We need a small rocker that opens the resin valve of a printer. A solenoid pulls one end down, and the other lifts the valve's stem.

Origin: the rocker's pivot, a fixed 4 mm pin lying crosswise. Sizes in mm.

- Stem: vertical, 42 in front of the pivot, its tip 4 below pivot height when shut. It must rise 3. At rest the rocker has to stand 1 clear of it, so that the valve always closes.
- Solenoid: its 3 mm cross pin is 42 behind the pivot, at pivot height, and travels 4 straight down with 20 N, at its peak 25 N. The slot that holds the pin is 3.1 wide and open down to 6 below the pivot.
- The front arm passes through a slot 10 wide in a cup's wall, 19 to 23 in front. The wall's edge there is 8.5 below the pivot.
- From 10 to 12 behind the pivot it passes a window 7.5 wide and 15 high, centred on pivot height.

The front end is wet with resin, which must drip back into the cup and not creep along the arm. 300 yearly.

Everything happens in one plane, so the rocker is a flat piece, laser-cut from 2.5 mm stainless steel that resin doesn't harm. That thickness leaves 0.6 mm in the solenoid's slot. Only the 4 mm pivot hole is drilled and reamed and the fork milled, and tumbling takes off the burrs.

Equal arms of 42 mm turn the 4 mm pull into 4 mm at the nose, if the pin has no play in the rocker: 1 mm of free play, then 3 mm of lift. The rear end is an open fork 3.02 mm wide, because the pin moves straight while the rocker swings 5.4 degrees.

The fork is only 0.02 mm wider than the pin, which costs 0.01 mm at each end of the stroke. A fork 0.2 mm wider than the pin would cost 0.1 mm: the nose would rest 0.9 mm clear of the stem instead of 1, and lift it 2.9 mm instead of 3. So the fork is laser-cut 2.8 mm wide, then milled to size.

The front arm slopes down to a round nose of 6 mm diameter, whose top rests 5 mm below the pivot. Its underside is the arm's lowest point, open or shut, so resin runs there and drips into the cup.

The body is 10 mm high. At the pivot hole, 25 N x 42 mm bends a section of 39 mm³: 27 MPa, little for this steel.

The model, in CadQuery:

```python
"""Valve finger. A rocker: the solenoid pulls its fork down, and its nose lifts the valve's stem. The nose hangs lowest on the front arm, so resin drips off inside the cup.

The origin is the printer's, not the pivot, which lies at x 213, y 92, z 322. The front is towards -y, and z points up.
"""

import cadquery as cq

BOTTLE_X = 213
BOTTLE_Y = 50
STEM_Z = 318
SOLENOID_Y = 134
FINGER_Z, FINGER_T, FINGER_H, NOSE_D, FORK_PIN = 322, 2.5, 10, 6, 3
FULCRUM_Y = (BOTTLE_Y + SOLENOID_Y) / 2
FULCRUM_D = 4
LASH = 1
NOSE_Z = STEM_Z - LASH


def span(middle, size):
    return middle - size / 2, middle + size / 2


xs, (low, high), tail = span(BOTTLE_X, FINGER_T), span(FINGER_Z, FINGER_H), SOLENOID_Y + 5
knee, neck = FULCRUM_Y - FINGER_H, NOSE_Z - 1.5
side = cq.Plane(origin=(xs[0], 0, 0), xDir=(0, 1, 0), normal=(1, 0, 0))

finger = (
    cq.Workplane(side)
    .polyline([
        (BOTTLE_Y, NOSE_Z - NOSE_D),
        (knee, low),
        (tail, low),
        (tail, high),
        (knee, high),
        (BOTTLE_Y + 4, neck),
        (BOTTLE_Y, neck),
    ])
    .close()
    .extrude(FINGER_T)
)
finger = finger.edges("|X and >Y").fillet(1)
finger = finger.edges(
    cq.selectors.BoxSelector((xs[0] - 1, knee - 1, low - 1), (xs[1] + 1, knee + 1, high + 1))
).fillet(10)
finger = finger.edges(cq.selectors.NearestToPointSelector((BOTTLE_X, BOTTLE_Y + 4, neck))).fillet(3)

nose = cq.Workplane(side).moveTo(BOTTLE_Y, NOSE_Z - NOSE_D / 2).circle(NOSE_D / 2).extrude(FINGER_T)
fork = cq.Workplane(side).moveTo(tail, FINGER_Z).slot2D(15, FORK_PIN + 0.02).extrude(FINGER_T)  # milled to a close fit, as the pin's play is lost from the stroke
fulcrum = cq.Workplane(side).moveTo(FULCRUM_Y, FINGER_Z).circle(FULCRUM_D / 2).extrude(FINGER_T)

result = finger.union(nose).cut(fork).cut(fulcrum)
```
